On a padlock device for a circuit breaker, this flap covers the OFF button and, when locked, keeps it pressed. Ten thousand are needed a year. Millimetres, down from the hinge axis, sideways from the middle, or out from the cover; the axis is 3.3 out.

- Pin: diameter 3, ending 37.7 sideways, where no punch may reach it. A clip of diameter 4.5, at 36.1 to 36.6, is pushed on from the front.
- Base: knuckle of radius 3, to 10 sideways; foot 1.8 thick, to 10 sideways and 36 down; lug to 2.1 sideways. A window in the foot, 2.3 to 5.5 sideways and 11.2 to 18.8 down, is there to stop the flap sliding off.
- Shackle: 4 thick, across the inner edge, 20 to 28 down, under a roof 10.8 out.
- Button: 25 sideways, 13 down, in a 20 square opening; sunk 1.5, stroke 4, 30 N. Hold at least 2 of the stroke, even with a finger lifting the flap's outer corner by 20 N.
- Finger: at most 20 N to press; the button must show through.

The button pushes 25 mm out while the shackle holds only the inner edge, so the flap is twisted. I mould it in smoked polycarbonate, tough and clear enough to see through, with a 3 mm face, a 2 mm rim and two 1.6 mm ribs.

The ribs deepen toward the hinge and a cross wall joins them into a U-shaped pusher. Its tip is at most 11.5 mm from the axis when shut and the free edge 36 mm, so about 10 N works the button. The tip reaches 5.9 mm behind the cover's front, 0.4 mm beyond the full stroke, to make up for play and bending.

The 3.2 mm bore runs on the pin. Beyond it a 2.1 mm gap admits the clip, and a blind ear covers the pin's end. The rim is cut away over the foot, except for a tongue that drops into the window. The outer wall bows out 1 mm as a finger grip.

CAD program (build123d, mm):

```python
"""OFF flap, level as when shut. The origin is the middle of the hinge axis, 3.3 out from the cover; the flap lies toward -X, +Y runs down and +Z out."""

from math import radians, tan
from build123d import *

WIDTH = 80
LENGTH = 36  # hinge axis to free edge
KNUCKLE_R = 3
SWING_GAP = 0.3  # round the knuckles
WALL = 2
DRAFT = 1
SLOPE = tan(radians(DRAFT))
EDGE_R = 0.4
ROOT_R = 0.5  # in inside corners
BUTTON_SUNK, BUTTON_STROKE = 1.5, 4  # OFF takes 30 N, and keeps the trip latch released from 2 of its stroke on
DROOP = 3  # off the breaker, the flap sinks this far past level, onto the foot
FOOT_W = 20
FOOT_T = 1.8
FOOT_DEPTH = KNUCKLE_R + SWING_GAP  # from the axis to the cover
FOOT_TOP = FOOT_T - FOOT_DEPTH
FLAP_IN = 2.7
FLAP_OUT = WIDTH / 2
FACE_T = 3  # the shackle holds only the inner edge, so the face works in torsion
CEILING = KNUCKLE_R - FACE_T
RIM_DEPTH = 3
CORNER_R = 1
END_PLAY = 0.2
KNUCKLE_IN = FOOT_W / 2 + END_PLAY
KNUCKLE_OUT = 36
NOTCH_Y = 4
NOTCH_R = 1
GUSSET_L = 5  # where the rim spreads into the knuckle
RIB_T = 1.6
RIB_XS = (18.5, 31.5)
EAR_IN, EAR_T, EAR_R, EAR_STEP = 38.1, 1.8, 2.7, 1
BOW, BOW_R, BOW_Y = 1, 75, 22  # finger grip on the outer wall
TONGUE_FROM = 12
TONGUE_TO = 18
PUSHER_FROM, PUSHER_TO, PUSHER_RUNOUT = 8.5, 11.5, 22
OVERTRAVEL = 0.4  # under the button's force the hinge and flap give 0.55, so the button doesn't bottom
PUSHER_DEPTH = FOOT_DEPTH + BUTTON_SUNK + BUTTON_STROKE + OVERTRAVEL  # padlocked, it holds 3.6 of the stroke
FLAP_BORE = 3.2  # running fit


def corners(u0, u1, v0, v1):
    return (u0, v0), (u1, v0), (u1, v1), (u0, v1)


def make_on_flap():
    with BuildPart() as flap:
        # Slab, drafted both ways
        with BuildSketch() as plan:
            Polygon(*corners(FLAP_IN, FLAP_OUT, 0, LENGTH), align=None)
            fillet(plan.vertices().group_by(Axis.Y)[-1], CORNER_R)
        extrude(amount=-RIM_DEPTH)
        draft(flap.faces().filter_by(Axis.Z, reverse=True).sort_by(Axis.Y)[1:], Plane.XY, -DRAFT)
        extrude(plan.sketch, amount=KNUCKLE_R, taper=DRAFT)
        fillet(flap.edges().group_by(Axis.Z)[-1].sort_by(Axis.Y)[1:], EDGE_R)
        # Finger grip: the outer wall bows out, and slopes back to the straight top edge
        with BuildPart():
            with BuildSketch(Plane.XZ.offset(-BOW_Y)):
                crest, root = FLAP_OUT + BOW, FLAP_OUT - EDGE_R
                Polygon((root, -RIM_DEPTH), (crest - RIM_DEPTH * SLOPE, -RIM_DEPTH), (crest, 0), (root, KNUCKLE_R), align=None)
            revolve(axis=Axis((crest - BOW_R, BOW_Y, 0), (0, 0, 1)))
            split(bisect_by=Plane.YZ.offset(FLAP_OUT - EDGE_R / 4))
        # Three pockets, which leave two ribs and the rim; this runs on round the notch to the knuckle
        starts = (FLAP_IN + WALL, *[x + RIB_T / 2 for x in RIB_XS])
        ends = (*[x - RIB_T / 2 for x in RIB_XS], FLAP_OUT - WALL)
        with BuildPart(mode=Mode.SUBTRACT) as pockets:
            with BuildSketch(Plane.XY.offset(-RIM_DEPTH)):
                for start, end in zip(starts, ends):
                    Polygon(*corners(start, end, -WALL, LENGTH - WALL), align=None)
                Polygon((0, -WALL), (KNUCKLE_IN + GUSSET_L, -WALL), (KNUCKLE_IN + WALL, NOTCH_Y + WALL), (0, NOTCH_Y + WALL),
                        align=None, mode=Mode.SUBTRACT)
            extrude(amount=RIM_DEPTH + CEILING, taper=DRAFT)
            fillet(pockets.edges() - pockets.edges().group_by(Axis.Z)[0], ROOT_R)
        # Knuckle, webbed and blended to the face, and its bore
        with BuildSketch(Plane.YZ.offset(KNUCKLE_IN)) as knuckle:
            Circle(KNUCKLE_R)
            Polygon(*corners(0, NOTCH_Y, CEILING, KNUCKLE_R), align=None)
            fillet(knuckle.vertices().sort_by_distance((KNUCKLE_R, CEILING))[0], NOTCH_R)
        extrude(amount=EAR_IN - KNUCKLE_IN)
        with BuildSketch(Plane.YZ):
            Circle(FLAP_BORE / 2)
        extrude(amount=KNUCKLE_OUT, mode=Mode.SUBTRACT)
        # Relief for the foot, which spares the tongue
        with BuildPart(mode=Mode.SUBTRACT) as relief:
            with BuildSketch(Plane.XY.rotated((DROOP, 0, 0)).offset(FOOT_TOP)):
                Polygon(*corners(0, KNUCKLE_IN + NOTCH_R, KNUCKLE_R - SWING_GAP, LENGTH + WALL), align=None)
                Polygon(*corners(0, FLAP_IN + WALL, TONGUE_FROM, TONGUE_TO), align=None, mode=Mode.SUBTRACT)
            extrude(amount=2 * RIM_DEPTH, dir=(0, 0, -1))
            fillet(relief.edges().group_by(Axis.X)[-1].sort_by(Axis.Z)[-1], NOTCH_R)
            fillet(relief.edges().filter_by(Axis.X).sort_by_distance((FLAP_IN, (TONGUE_FROM + TONGUE_TO) / 2, 0))[:2], ROOT_R)
        # Notch for the base's knuckle, gap for the clip, and the step down to the ear
        with BuildSketch() as notches:
            Polygon(*corners(0, KNUCKLE_IN, -NOTCH_Y, NOTCH_Y), align=None)
            Polygon(*corners(KNUCKLE_OUT, EAR_IN, -NOTCH_Y, NOTCH_Y), align=None)
            fillet(notches.vertices().group_by(Axis.Y)[-1], NOTCH_R)
            Polygon(*corners(EAR_IN, FLAP_OUT, 0, EAR_STEP), align=None)
        extrude(amount=2 * KNUCKLE_R, both=True, mode=Mode.SUBTRACT)
        # Blind ear, which covers the end of the pin
        with BuildPart() as ear:
            with BuildSketch(Plane.YZ.offset(EAR_IN)):
                Circle(EAR_R)
            extrude(amount=EAR_T)
            fillet(ear.edges().sort_by(Axis.X)[-1], EDGE_R)
    return flap.part


plain = make_on_flap()
inner, outer = RIB_XS
with BuildPart() as flap:
    # Pusher: both ribs grow deeper toward the hinge, and a cross wall joins them
    with BuildSketch(Plane.XY.offset(CEILING)):
        Polygon(*corners(inner - RIB_T / 2, outer + RIB_T / 2, PUSHER_FROM, PUSHER_RUNOUT + RIB_T), align=None)
        Polygon(*corners(inner + RIB_T / 2, outer - RIB_T / 2, PUSHER_FROM + RIB_T, LENGTH), align=None, mode=Mode.SUBTRACT)
    extrude(amount=-CEILING - PUSHER_DEPTH)
    draft(flap.faces().filter_by(Axis.Z, reverse=True), Plane.XY.offset(-RIM_DEPTH), -DRAFT)
    with BuildSketch(Plane.YZ):
        Polygon((PUSHER_TO, -PUSHER_DEPTH), (LENGTH, -PUSHER_DEPTH), (LENGTH, -RIM_DEPTH), (PUSHER_RUNOUT, -RIM_DEPTH), align=None)
    extrude(amount=FLAP_OUT, mode=Mode.SUBTRACT)
    # The rest is the ON button's flap, made above, which has no pusher; the cross wall is blended into it, and the whole is mirrored
    add(plain)
    roots = flap.edges().filter_by(Axis.X).filter_by_position(Axis.Y, PUSHER_FROM - ROOT_R, PUSHER_TO).group_by(Axis.Z)[-1]
    fillet(roots, EDGE_R)
    mirror(about=Plane.YZ, mode=Mode.REPLACE)

result = flap.part
```
